- Holds two circuit boards and the moving end of an energy chain behind a carriage that travels at up to 750 mm/s.
- Datum: midway between the two cheeks of the carriage's bracket, at their lower screws; y to the rear, z up.
- Cheeks: inner faces 68 mm apart, M3 screws from outside at y 0, z 0 and 20.
- Main board, 62 × 94 mm: M3 fixings at x ±25, z 31 and 115.
- Small board, 30 × 54 mm: M3 fixings at x 25, z 133 and 177.
- Both boards face forward, with their backs at y 22.5.
- Chain bracket: stands on a level face at z −23.5, with M3 screws from below at x −15, y −24.5 and +8.5.
- Nothing may reach behind y 29.5, where the machine ends.
- Dry, indoors; 150 needed yearly.

Boards and chain want two faces at right angles, and the cheeks want two more. One folded sheet gives all four, so the frame is laser-cut from 1.5 mm aluminium and bent, with no joints to shake loose on a moving carriage.

The back stands at y 28.5. With 6 mm standoffs clinched into it, the boards lie at the required depth. Its side flanges are 68 mm apart outside and fit between the cheeks. Clinch nuts inside them take the screws, since a loose nut is hard to hold between the flanges.

The flanges are 35.5 mm deep only around those screws. Higher up they shrink to 10 mm, which still stiffens the back but opens the boards to plugs from the side. Two drilled tabs remain on each flange.

At the bottom the sheet folds forward into a shelf, 58 mm wide, for the chain bracket. A 30 × 50 mm window opens the back near the top.

CAD program (build123d, mm):

```python
"""Board frame. The brief's datum lies at x 0, y 708, z 425 here; the axes point the same ways."""

import math
from build123d import *

BRACKET_T = 2
SHEET_T = 1.5
X, Y, Z = Vector(1, 0, 0), Vector(0, 1, 0), Vector(0, 0, 1)
SIDES = (-1, 1)
CLEAR = {2: 2.4, 3: 3.4, 4: 4.5, 5: 5.5, 6: 6.6, 8: 9}
CLINCH_HOLE = {3: 4.2, 4: 5.4}
CHAIN_ARM_X = -15
CHAIN_Y = 700
CHAIN_W = 40
CHAIN_TOP_Z = 401.5
CARRIAGE_W = 72
FRAME_W, FRAME_REAR, FRAME_TOP, FRAME_SCREW_Y, FRAME_SCREW_Z = CARRIAGE_W - 2 * BRACKET_T, 736.5, 614, 708, (425, 445)
FRAME_FLANGE, FRAME_TAB, FRAME_TAB_Y, FRAME_TAB_Z = 10, 14, 729, (495, 546)
ARM_BOARD_AT = (0, 498)
FLEX_BOARD_AT = (16, 580)
ARM_BOARD_HOLES, FLEX_BOARD_HOLES = [(s * 25, t * 42) for s in SIDES for t in SIDES], [(9, s * 22) for s in SIDES]


def outline(*corners):
    """A sketch through corners (u, v), or (u, v, radius) where they are rounded."""
    with BuildSketch() as shape:
        Polygon(*[c[:2] for c in corners], align=None)
        for radius in sorted({c[2] for c in corners if len(c) > 2}):
            fillet([v for v in shape.vertices() if any(c[2:] == (radius,) and math.dist(c[:2], (v.X, v.Y)) < 1e-6 for c in corners)], radius)
    return shape.sketch


def oblong(u0, u1, v0, v1, radius=0):
    return outline(*[(u, v, radius) if radius else (u, v) for u, v in ((u0, v0), (u1, v0), (u1, v1), (u0, v1))])


def discs(d, *centres):
    with BuildSketch() as shape:
        with Locations(*centres or [(0, 0)]):
            Circle(d / 2)
    return shape.sketch


def folded(line, t):
    """The section of a sheet whose one face follows the line; the metal lies to its left, and bends have an inner radius of t."""
    ways = [Vector(b[0] - a[0], b[1] - a[1]).normalized() for a, b in zip(line, line[1:])]
    near, far = [], []
    for point, before, after in zip(line, ways[:1] + ways, ways + ways[-1:]):
        across = Z.cross(before + after) * (t / (1 + before.dot(after)))
        turn = before.cross(after).Z
        radii = ((2 * t,), (t,)) if turn > 1e-6 else ((t,), (2 * t,)) if turn < -1e-6 else ((), ())
        near.append((*point, *radii[0]))
        far.append((point[0] + across.X, point[1] + across.Y, *radii[1]))
    return outline(*near, *far[::-1])


def prism(axis, sketch, start, end, mode=Mode.ADD):
    """Extrudes a sketch in (y, z) along X, in (x, z) along Y, or in (x, y) along Z."""
    plane = Plane.YZ if axis == X else Plane.XZ if axis == Y else Plane.XY
    extrude(Pos(axis * start) * plane.location * sketch, amount=abs(end - start), dir=axis * (1 if end > start else -1), mode=mode)


def cut(axis, sketch, start, end):
    prism(axis, sketch, start, end, Mode.SUBTRACT)


CHAIN_SCREWS = [(0, s * (CHAIN_W / 2 - 3.5)) for s in SIDES]
BOARD_POSTS = [(at[0] + x, at[1] + z) for at, holes in ((ARM_BOARD_AT, ARM_BOARD_HOLES), (FLEX_BOARD_AT, FLEX_BOARD_HOLES)) for x, z in holes]


def frame_cutaway():
    """What is cut from the side flanges above their screws; two tabs stay on each."""
    with BuildSketch() as shape:
        add(oblong(FRAME_SCREW_Y - 9, FRAME_REAR - FRAME_FLANGE, FRAME_SCREW_Z[1] + 8, FRAME_TOP + 9, 1.5))
        add(discs(FRAME_TAB, *[(FRAME_TAB_Y, z) for z in FRAME_TAB_Z]), mode=Mode.SUBTRACT)
    return shape.sketch


t, half, bottom = SHEET_T, FRAME_W / 2, CHAIN_TOP_Z - SHEET_T
with BuildPart() as part:
    prism(Z, folded([(half, FRAME_SCREW_Y - 7), (half, FRAME_REAR), (-half, FRAME_REAR), (-half, FRAME_SCREW_Y - 7)], t), FRAME_SCREW_Z[0] - 7, FRAME_TOP)
    prism(X, folded([(CHAIN_Y - CHAIN_W / 2 - 2, bottom), (FRAME_REAR, bottom), (FRAME_REAR, FRAME_SCREW_Z[0] - 7)], t), 5 - half, half - 5)  # shelf for the chain
    cut(X, frame_cutaway(), -half, half)
    cut(X, discs(CLEAR[3], *[(FRAME_TAB_Y, z) for z in FRAME_TAB_Z]), -half, half)
    cut(X, discs(CLINCH_HOLE[3], *[(FRAME_SCREW_Y, z) for z in FRAME_SCREW_Z]), -half, half)
    cut(Y, oblong(8 - half, 4, 557, FRAME_TOP - 7, 2), FRAME_REAR - t, FRAME_REAR)
    cut(Y, discs(CLINCH_HOLE[3], *BOARD_POSTS), FRAME_REAR - t, FRAME_REAR)
    cut(Z, discs(CLEAR[3], *[(CHAIN_ARM_X + x, CHAIN_Y + y) for x, y in CHAIN_SCREWS]), bottom, CHAIN_TOP_Z)

result = part.part
```
